A hand-operated filter dock is a bracket of 304 stainless sheet: a bridge joins two 1.5 mm cheeks. It twists, and its latch can jam when lifted by one corner. One added part should cure both. Datum: bridge's underside z = 0, x = 0 midway between the cheeks, fixed wall behind the shut dock y = 0, forward positive; mm.

- Cheeks' inner faces: x ± 42.5. Inside radius at the bridge's bends: 1.5. The cheeks and the bridge's ends reach back to y 2.
- The latch lifts 3 along z. Two ribs on its rear have outer faces at x -17 and 9; they span y 1 to 6.5 and, when down, z -24.5 to -19. Sideways load on either: 10 N. The latch's crossbar with its stops spans x -37 to 29 and, when down, z -13.5 to -3; its rear face is at y 3.8.
- A fixed post, 9 across, passes along y at x -4, z -18.5.
- When pushed shut with 50 N, the dock must stop on the wall, with 0.5 free play.
- Solvent drips; 1,500 pieces a year.

Twist, latch guidance and the shut stop all lie in one plane, so a flat laser-cut bar of 3 mm 304 serves all three. It is the same steel as the bracket and can be welded between cheeks and bridge. The welds go behind, in the 1.5 step between the bar's rear face and their edges, and stay below that face; in front, the latch's crossbar passes with only 0.3 to spare.

The bar is 85 long, to meet both cheeks, and 12.5 deep, which leaves 1.5 above the post. Its upper corners are rounded to 2, clear of the bracket's 1.5 bends.

Two fingers reach down to z -22.5, outside the latch's ribs. Their inner edges are 26.3 apart for ribs spanning 26, so the play is 0.15 a side. They overlap the ribs by 3.5 with the latch down and by 5.5 when it is lifted. Each finger is 3.85 wide and projects 10: 10 N at its tip gives 100/(3 × 3.85²/6) = 13 MPa.

Set 0.5 from the wall, the bar's rear face is the stop.

The part in CadQuery (millimetres):

```python
"""Tie bar. Welded between the cheeks under the bridge: it keeps them from twisting, guides the latch, and meets the wall when the dock is pushed shut.

Drawn lying flat, as seen from the front: y = 0 is the edge under the bridge, and z runs forward from the rear face, which lies 0.5 in front of the wall."""

import cadquery as cq

DOCK_X = -4
BRACKET_T = 1.5
CRADLE_HALF = 42.5
BRIDGE_Z = 122.5
TIE_T = 3
TIE_H = 12.5
TONGUE_W = 34
LATCH_PLAY = 0.3
RIB_SPAN = 26
FINGER_Z = 98.5

inner, outer, tip = (RIB_SPAN + LATCH_PLAY) / 2, TONGUE_W / 2, FINGER_Z - BRIDGE_Z + BRACKET_T
fingers = [
    (DOCK_X + u, v)
    for u, v in [
        (outer, -TIE_H),
        (outer, tip),
        (inner, tip),
        (inner, -TIE_H),
        (-inner, -TIE_H),
        (-inner, tip),
        (-outer, tip),
        (-outer, -TIE_H),
    ]
]
right = [(CRADLE_HALF, 0), (CRADLE_HALF, -TIE_H)]
left = [(-CRADLE_HALF, -TIE_H), (-CRADLE_HALF, 0)]

bar = cq.Workplane("XY").polyline([*right, *fingers, *left]).close().extrude(TIE_T)

# Lower corners and finger roots, then the upper corners, then the fingertips
bar = bar.edges("|Z").filter(lambda e: abs(e.Center().y + TIE_H) < 0.01).fillet(0.5)
bar = bar.edges("|Z").filter(lambda e: abs(e.Center().y) < 0.01).fillet(BRACKET_T + 0.5)
bar = bar.edges("|Z").filter(lambda e: abs(e.Center().y - tip) < 0.01).fillet(1)

result = bar
```
